Design the metal back of a small motor controller. It is screwed to a panel, carries the circuit board on edge, and cools it. Heights are from the panel, lengths and widths from the controller's middle.

The panel has M4 screws at ±83.5 along. The board's rear face stands 7.1 to the right, with a 0.3 mm insulating film behind it, which has a window for the thermal pad and the solder tails. Its M3 screws are at ±61 along, 8.5 and 44.5 high. Solder tails, clipped to 1.2 mm, stick out between those heights.

The motor drivers lose up to 4 W, over 36 by 20 mm, centred at -46 along and 26 high. A soft thermal pad, 3 mm thick and 2 W/mK, has to be squeezed there. The plastic case comes down over everything. It is 30.1 wide and 144 long inside, and is held by M2 screws from the right at ±45 along, 8.5 high.

5,000 a year, in air up to 40 °C.

One angle section can be back, board carrier and cooler, so this is a 6063-T6 extrusion, sawn to 175 mm, milled, tapped and anodised.

The sole is 30 mm wide and 3 mm thick. On its right stands a fin, 48 mm high. Two ridges, below 13 mm and above 41 mm, come forward to 7.4 mm from the middle and carry film and board with the M3 threads. Between them the fin steps back to 9.4 mm and is 1.8 mm thick, which leaves room for the solder tails.

That step squeezes the thermal pad to 2.3 mm. Its resistance is 0.0023 / (2 × 0.00072) = 1.6 K/W, so 4 W costs 6 K.

The lower ridge runs out to the right edge, where it is thick enough for the case's M2 threads. The fin is cut back to 132 mm, so it fits in the case and leaves flat tabs. One tab has a 4.2 mm hole, the other an open slot, so the controller can be hooked on a loose screw.

The part in FreeCAD (millimetres):

```python
"""Heat sink."""

import math

import FreeCAD as App
import Part
from FreeCAD import Vector

LEFT = Vector(-1, 0, 0)
RIGHT = Vector(1, 0, 0)
FORTH = Vector(0, 1, 0)
UP = Vector(0, 0, 1)
SIDES = (-1, 1)
PITCH = {2: 0.4, 2.5: 0.45, 3: 0.5, 4: 0.7, 5: 0.8}  # ISO metric coarse threads
SINK_L, SINK_T, SINK_HALF, FIN_L = 175, 3, 15, 132
FIN_X, FIN_TOP = (9.4, 11.2), 48
TAB_HOLE_D, TAB_Y = 4.2, 83.5
BOARD_X = 7.1
INSULATOR_T = 0.3  # between board and heat sink
RIDGE_X = BOARD_X + INSULATOR_T
BOARD_SCREWS = [(y, z) for y in (-61, 61) for z in (8.5, 44.5)]  # M3
CASE_SCREWS, CASE_TAP = [(y, 8.5) for y in (-45, 45)], 4.5  # M2


def figure(y, corners):
    """A cross-section at y from corners (x, z, radius)."""
    points = [Vector(x, y, z) for x, z, _ in corners]
    arcs = []
    for i, p in enumerate(points):
        radius = corners[i][2]
        a = (points[i - 1] - p).normalize()
        b = (points[(i + 1) % len(points)] - p).normalize()
        half = a.getAngle(b) / 2
        reach = radius / math.tan(half)
        middle = p + (a + b).normalize() * (radius / math.sin(half) - radius)
        arcs.append((p + a * reach, middle, p + b * reach))
    edges = []
    for i, arc in enumerate(arcs):
        edges.append(Part.Arc(*arc).toShape())
        edges.append(Part.LineSegment(arc[2], arcs[(i + 1) % len(arcs)][0]).toShape())
    return Part.Face(Part.Wire(edges))


def block(x0, x1, y0, y1, z0, z1):
    return Part.makeBox(x1 - x0, y1 - y0, z1 - z0, Vector(x0, y0, z0))


def holes(points, way, d, depth):
    """Holes from each point along way."""
    return [Part.makeCylinder(d / 2, depth, p, way) for p in points]


def tapped(points, way, m, depth):
    """Blind threads, with the tap drill's run-out under them."""
    core, run = m - PITCH[m], 2 * PITCH[m]
    return holes(points, way, m, depth) + holes(points, way, core, depth + run)


def at_x(x, points):
    return [Vector(x, y, z) for y, z in points]


RIDGE_Z = (13, 41)  # the board lies on a ridge below the one and above the other
SINK_SECTION = [
    (-SINK_HALF, 0, 0.5),
    (SINK_HALF, 0, 0.5),
    (SINK_HALF, RIDGE_Z[0], 0.5),
    (FIN_X[1], RIDGE_Z[0] + 1, 0.5),
    (FIN_X[1], FIN_TOP, 0.5),
    (RIDGE_X, FIN_TOP, 0.5),
    (RIDGE_X, RIDGE_Z[1], 0.5),
    (FIN_X[0], RIDGE_Z[1], 0.8),
    (FIN_X[0], RIDGE_Z[0], 0.8),
    (RIDGE_X, RIDGE_Z[0], 0.5),
    (RIDGE_X, SINK_T, 0.8),
    (-SINK_HALF, SINK_T, 0.5),
]

sink = figure(-SINK_L / 2, SINK_SECTION).extrude(FORTH * SINK_L)
for s in SIDES:
    sink = sink.cut(block(0, SINK_HALF, *sorted((s * FIN_L / 2, s * SINK_L / 2)), SINK_T, FIN_TOP))

# Slot, open at the end of the tab
r = TAB_HOLE_D / 2
slot_end = TAB_Y - SINK_L
slot = Part.Wire([
    Part.LineSegment(Vector(r, slot_end, 0), Vector(r, -TAB_Y, 0)).toShape(),
    Part.Arc(Vector(r, -TAB_Y, 0), Vector(0, -TAB_Y + r, 0), Vector(-r, -TAB_Y, 0)).toShape(),
    Part.LineSegment(Vector(-r, -TAB_Y, 0), Vector(-r, slot_end, 0)).toShape(),
    Part.LineSegment(Vector(-r, slot_end, 0), Vector(r, slot_end, 0)).toShape(),
])

cutters = holes([Vector(0, TAB_Y, 0)], UP, TAB_HOLE_D, SINK_T)
cutters.append(Part.Face(slot).extrude(UP * SINK_T))
cutters += holes(at_x(RIDGE_X, BOARD_SCREWS), RIGHT, 3, SINK_HALF - RIDGE_X)
cutters += tapped(at_x(SINK_HALF, CASE_SCREWS), LEFT, 2, CASE_TAP)
for cutter in cutters:
    sink = sink.cut(cutter)

result = sink.removeSplitter()
Part.show(result)
```
